- Second of two pistons on one rod that release a spindle's tool. It also sets their rest position, which a switch must confirm before the spindle starts.
- Datum: the flat end wall of the aluminium housing's 80 mm bore. The piston rests against it and travels 10.5 mm forward.
- Rod, at rest: 27.92 mm, with a shoulder 8 mm ahead of the wall, then M24x1 ending 0.5 mm ahead. Two 3 mm holes in its end, at 7.5 mm radius, feed the other piston.
- Release air at 6 bar enters through the wall 32 mm from the axis. It must reach the piston's face and the rod's holes from rest.
- Switch: 6.5 mm face, 23.3 mm from the axis, standing 0.4 mm out of the wall; range 1.5 mm.
- A fixed divider lies 21 mm ahead; the space before it is vented.
- Loads: 3.0 kN forward, 2.9 kN back against the wall.
- Quantity: 300 a year.

The rear face does three jobs at rest: it stops the pistons, lets air in and shows itself to the switch. A boss 36 mm across and 1 mm high meets the wall. It leaves 1 mm for air over the rest of the face, and 0.6 mm to the switch, which lies outside the boss. Two slots, 6 mm wide, lead air across the boss to the rod's holes. The boss keeps about 490 mm², so 2.9 kN presses on the aluminium with 6 MPa.

Stresses are low and the part is all turning with two small milled slots, so I choose 303, a stainless steel that cuts freely.

A 27.95 mm pilot, 2 mm deep, centres the piston on the rod. Release and return forces both pass through the rod's shoulder, and the M24x1 thread holds the piston against it.

The rim is 79.7 mm, clear of the bore, with a 4 mm groove for an O-ring of 3 mm cord. The disc is 9 mm thick, so at full stroke it stops 0.5 mm short of the divider.

The part in CadQuery (millimetres):

```python
"""Rear piston. z runs rearward from its front face; at rest the housing's end wall is at z = 10."""

import cadquery as cq

PISTON_D = 80
PISTON_L = 9
ROD_D = 28
ROD_THREAD = 24


def groove(d, floor, z, width):
    return [(d, z), (floor, z), (floor, z + width), (d, z + width)]


PISTON_SEAL, PILOT_L, ROD_PLAY, PISTON_LAND = 3.5, 2, 0.08, PISTON_D - 0.3  # the rod guides; the rim stays off the bore
BOSS_D = 36
BOSS_SLOT = 6
PISTON_RIM = [(PISTON_D - 2, 0), (PISTON_D - 2, 2), (PISTON_LAND, 2.5), *groove(PISTON_LAND, PISTON_D - 5, PISTON_SEAL, 4),
              (PISTON_LAND, PISTON_L - 0.3), (PISTON_LAND - 2 * 0.3, PISTON_L)]

pilot = ROD_D - ROD_PLAY + 0.03
section = [*PISTON_RIM, (BOSS_D, PISTON_L), (BOSS_D, PISTON_L + 1),
           (ROD_THREAD, PISTON_L + 1), (ROD_THREAD, PILOT_L), (pilot, PILOT_L), (pilot, 0)]
piston = (
    cq.Workplane("XZ")
    .polyline([(d / 2, z) for d, z in section])
    .close()
    .revolve(360, (0, 0, 0), (0, 1, 0))
)

# air crosses the boss here
piston = piston.cut(
    cq.Workplane("XY").workplane(offset=PISTON_L).rect(BOSS_D + 4, BOSS_SLOT).extrude(1)
)

result = piston
```
